The feeder's body hangs from the ends of two cross members through load cells. This part gives the hanging screws something solid to hold in, since the member is a 100 × 100 mm tube with 5 mm walls.

From the member's middle, along its underside:
- 720 mm: the load screw, with a 20 mm shoulder and an M16 thread 22 mm long. Its shoulder must seat squarely. The tube has a 17 mm hole above it.
- 762 mm: an M16 safety bolt, which takes over if the cell breaks, after the body has dropped 8 mm.
- 787 mm: the tube's end.

Each point carries 10 kN, straight down. The member is steel and gets painted. Yearly need: 240.

Five millimetres of tube wall is too little thread for an M16 screw that carries a quarter of the machine, so the thread goes into a solid block under the tube. Flat bar 40 × 20 mm in S355, sawn 90 mm long, needs no other shaping and welds well to the member.

Both M16 threads run through the 20 mm thickness. The load screw's 22 mm thread fills it, and its tip enters the hole in the tube. Over that length 10 kN shears the thread at less than 15 MPa, which leaves plenty for the jolt when the safety bolt catches. The holes are 42 mm apart, with 25 mm from the load screw's centre to the pad's end and 23 mm from the other's. The pad ends 2 mm short of the tube's end. That ledge is too narrow for a fillet, so the weld runs along the two long sides and across the inner end. The long seams alone, with a 3 mm throat, carry 10 kN under either screw at about 50 MPa at worst. A jig drills and taps both holes.

CAD program (FreeCAD, mm):

```python
"""Cell pad. The origin lies on the load screw's axis, 720 mm from the member's middle, in the pad's lower face; x runs toward the tube's end, and the face at z = 20 is welded to the tube."""

import FreeCAD as App
import Part
from FreeCAD import Vector

CELL_X = 720
PAD_T = 20
PAD_W = 90
BLOCK_W = 40
DROP_X = 762

pad = Part.makeBox(PAD_W, BLOCK_W, PAD_T, Vector(-25, -BLOCK_W / 2, 0))
for x in (0, DROP_X - CELL_X):
    pad = pad.cut(Part.makeCylinder(8, PAD_T + 2, Vector(x, 0, -1)))  # M16

result = pad
Part.show(result)
```
